The lid of a pool cleaner is unlocked with the thumb, by a sliding piece on its outside that moves a hidden bolt. Datum: the middle of the piece on the lid's outer face when locked, with y up the slope.
- It lies in a dish 16.6 mm wide, from y = -20.3 to 15.3 mm.
- A slot 7.4 mm wide, from y = -4 to 9 mm, goes through the lid, 3.8 mm thick there.
- The bolt's pocket, 7.2 x 8.2 mm, is centred on y = 5 mm, with its floor 11 mm below the datum. A 3.5 x 13 mm tapping screw comes up through that floor, which is 2.2 mm thick.
- Travel 5 mm downhill, against 2.7 to 6 N.
- When the lid is pulled at, the bolt pulls inward with up to 180 N.
- Wet thumbs; it should show which way it moves.
- 30,000 a year.

Acetal slides easily on the lid and holds a tapping screw, and moulding gives plate, grip and stem in one piece.

The plate is a diamond of 30 x 16 mm, 1.8 mm thick, which covers the slot when locked and bears on the lid around it. A cross ridge, 13 mm wide and 4 mm high, gives a wet thumb something to push, and a raised arrow on its downhill side shows which way to push. The uphill side has none: arrows on both sides would show the line of travel but not the way, as the upper one would point where the locked piece can't go.

A 7 x 8 mm stem goes 11 mm down through the slot to the floor of the bolt's pocket. In the 13 mm slot it has exactly 5 mm to move, so the slot's ends are the stops. The screw's 2.8 mm pilot hole runs up the stem and ends under the plate's skin, which lets the screw in by 10.8 mm. Its point takes up about 3 mm of that, so about 8 mm of full thread holds. Around the hole 50 mm² of stem is left, so 180 N makes 3.6 MPa.

CAD program (FreeCAD, mm):

```python
"""Slider."""

import math

import FreeCAD as App
import Part
from FreeCAD import Vector

CORE_DRAFT = 0.6
SCREW, PILOT = (3.5, 13), 0.8
SLIDER_U = -13
SLIDER_L = 30
SLIDER_W = 16
SLIDER_T = 1.8
GRIP_W, GRIP_T, GRIP_H, ARROW_L, ARROW_W, ARROW_H = 13, 3.4, 4, 7, 9, 1.2
BOLT_T = 2.2
STEM_W, STEM_L, STEM_H, STEM_U = 7, 8, 11, -8


def rectangle(width, length, y=0):
    """Corners of a rectangle centred on (0, y), counterclockwise."""
    w, h = width / 2, length / 2
    return [(-w, y - h), (w, y - h), (w, y + h), (-w, y + h)]


def profile(points, radius, inset, z):
    """A counterclockwise polygon with round corners, moved inwards by the inset."""
    points = [Vector(x, y, z) for x, y in points]
    corners = []
    for i, p in enumerate(points):
        a = p - points[i - 1]
        b = points[(i + 1) % len(points)] - p
        n1 = Vector(-a.y, a.x, 0).normalize()
        n2 = Vector(-b.y, b.x, 0).normalize()
        inward = (n1 + n2) * (1 / (1 + n1.dot(n2)))
        if radius:
            r = radius - inset
            center = p + inward * radius
            middle = center + (p - center).normalize() * r
            corners.append((center - n1 * r, middle, center - n2 * r))
        else:
            corners.append((p + inward * inset,) * 3)
    edges = []
    for i, (start, middle, end) in enumerate(corners):
        edges.append(Part.LineSegment(corners[i - 1][2], start).toShape())
        if radius:
            edges.append(Part.Arc(start, middle, end).toShape())
    return Part.Wire(edges)


def drafted(points, radius, z, height, taper):
    """A prism from z that narrows along its height, which may be negative."""
    inset = abs(height) * math.tan(math.radians(taper))
    return Part.makeLoft(
        [profile(points, radius, 0, z), profile(points, radius, inset, z + height)], True, True
    )


# a diamond with round corners
half = [(1.8, SLIDER_L / 2), (SLIDER_W / 2, 4), (SLIDER_W / 2, -4), (1.8, -SLIDER_L / 2)]
diamond = half[::-1] + [(-x, y) for x, y in half]
slider = drafted(diamond, 2, 0, SLIDER_T, 3)

grip = drafted(rectangle(GRIP_W, GRIP_T), 1, SLIDER_T, GRIP_H, 5)

# one arrow, downhill, the way it unlocks
arrow_points = [(ARROW_W / 2, -5), (-ARROW_W / 2, -5), (-0.8, -5 - ARROW_L), (0.8, -5 - ARROW_L)]
arrow = drafted(arrow_points, 0, SLIDER_T, ARROW_H, 10)

# stem
stem = drafted(rectangle(STEM_W, STEM_L, STEM_U - SLIDER_U), 0.8, 0, -STEM_H, CORE_DRAFT)
stem = stem.makeChamfer(0.5, [e for e in stem.Edges if e.CenterOfMass.z < -STEM_H + 0.01])

slider = slider.multiFuse([grip, arrow, stem]).removeSplitter()

pilot_r = PILOT * SCREW[0] / 2
pilot_h = SCREW[1] - BOLT_T + 0.8
pilot = Part.makeCone(
    pilot_r,
    pilot_r - pilot_h * math.tan(math.radians(CORE_DRAFT)),
    pilot_h,
    Vector(0, STEM_U - SLIDER_U, -STEM_H),
)

result = slider.cut(pilot)
Part.show(result)
```
